- Front end of a sheet-metal hood that rides on a robot's sliding arm, at up to 1.56 m/s.
- Datum: centre of the hood's lower edge, on the finished front face.
- Hood: 1.2 mm steel, 154 wide and 134 high, with its upper corners bevelled by 22. Its open end lies 7 behind the datum.
- An aluminium beam, 80 wide, passes out through the front between heights 13 and 53.
- A plate 151.6 wide lies under the beam, up to height 13. It ends 3 behind the datum.
- The hood lifts off upward, with this part on it.
- Light knocks and oil mist; no other load.
- 300 a year.

A flat plate would close the hood, but its weld would run round the leading edge, where the arm meets hands and cartons. Here the sheet is a shallow pan instead. Five edges are bent back 7 mm to meet the hood's end, so the front edge is a smooth bend of 2.4 mm outside radius and the seam lies behind it. The lip also stiffens the face.

The material is DC01, 1.2 mm, the same as the hood it is welded to. The bottom edge has no lip, and a notch opens from it, 81 mm wide and 53.5 mm high. That clears the beam by 0.5 mm at the sides and top and lets the hood lift straight off.

The face is 1.2 mm thick, so 1.8 mm remains before the plate's end. The side lips have no such room: they stand 151.6 mm apart, which is the plate's own width, and reach 4 mm past its end. Paint on both lips takes about 0.15 mm off that, so on a plate of full width the hood would jam. The plate's designer is asked to cut it back, before the hood is made, by 0.5 mm on each side over its front 20 mm, which leaves about 0.4 mm a side after painting. Its rear 20 mm need the same cut, for there the hood's welded rear panel holds the painted sides just as close. Between the two ends the sides can spring. Small reliefs at the corners keep the five bends from tearing. They also leave four open notches in the front edge, up to 2.9 mm wide and sharp to a hand. When the part is welded to the hood, these are filled with weld over a copper backing bar and ground smooth, before painting.

The part in FreeCAD (millimetres):

```python
"""Hood front, built face down: x runs across, y up the hood, and z back from the finished face."""

import math

import FreeCAD as App
import Part
from FreeCAD import Vector

COVER_T = 1.2
TABLE_Z = 1106
HOOD_HALF = 77
HOOD_Z0 = 1108
HOOD_Z1 = 1242
HOOD_BEVEL = 22
HOOD_LIP = 7
TABLE_T = 15
BEAM_Z = TABLE_Z + TABLE_T
BEAM_W = 80
BEAM_H = 40
BEAM_TOP = BEAM_Z + BEAM_H


def shape(points):
    return Part.Face(Part.makePolygon([*points, points[0]]))


def mirrored(half):
    """The whole outline of a section that is symmetric about its second axis."""
    return [*half, *[(-u, v) for u, v in half[::-1]]]


def inset(points, offsets):
    """The corners of an anticlockwise outline whose sides have moved inward, each by its own offset."""
    points, corners = [Vector(u, v, 0) for u, v in points], []
    for k, point in enumerate(points):
        before = (point - points[k - 1]).normalize()
        after = (points[(k + 1) % len(points)] - point).normalize()
        turn = before.cross(after).z
        corners.append(point + (after * offsets[k - 1] - before * offsets[k]) * (1 / turn))
    return corners


def flange(a, b, t, height, wider=(0, 0)):
    """A flange bent up by 90 degrees, at a radius of t, from the edge a to b of a sheet that lies on z = 0 to its left."""
    way, length = (b - a).normalize(), (b - a).Length
    out = Vector(way.y, -way.x, 0)

    def at(u, v):
        return a + out * u + Vector(0, 0, v)

    s = math.sqrt(0.5)
    bend = Part.Wire([
        Part.Arc(at(0, 0), at(2 * t * s, 2 * t * (1 - s)), at(2 * t, 2 * t)).toShape(),
        Part.LineSegment(at(2 * t, 2 * t), at(t, 2 * t)).toShape(),
        Part.Arc(at(t, 2 * t), at(t * s, 2 * t - t * s), at(0, t)).toShape(),
        Part.LineSegment(at(0, t), at(0, 0)).toShape(),
    ])
    wall = shape([at(t, 2 * t), at(2 * t, 2 * t), at(2 * t, height), at(t, height)])
    wall.translate(way * -wider[0])
    return [Part.Face(bend).extrude(way * length), wall.extrude(way * (length + sum(wider)))]


def pan(outline, t, height, bare=()):
    """A sheet with a flange on each side of its outline but the bare ones; a relief of t is left at each corner."""
    floor = inset(outline, [0 if k in bare else 2 * t for k in range(len(outline))])
    sheet = shape(floor).extrude(Vector(0, 0, t))
    flanges = []
    for k in (k for k in range(len(floor)) if k not in bare):
        a, b = floor[k], floor[(k + 1) % len(floor)]
        trims = [0 if side % len(floor) in bare else t / 2 for side in (k - 1, k + 1)]
        way = (b - a).normalize()
        flanges += flange(a + way * trims[0], b - way * trims[1], t, height, [1.4 * trim for trim in trims])
    return sheet.multiFuse(flanges).removeSplitter()


HOOD_H = HOOD_Z1 - HOOD_Z0
HOOD_OUTLINE = mirrored([(HOOD_HALF, 0), (HOOD_HALF, HOOD_H - HOOD_BEVEL), (HOOD_HALF - HOOD_BEVEL, HOOD_H)])

panel = pan(HOOD_OUTLINE, COVER_T, HOOD_LIP, bare=[5])  # the notches at its corners are filled with weld and ground smooth
beam_half = BEAM_W / 2 + 0.5
panel = panel.cut(Part.makeBox(2 * beam_half, BEAM_TOP + 0.5 - HOOD_Z0, COVER_T, Vector(-beam_half, 0, 0)))

result = panel.removeSplitter()
Part.show(result)
```
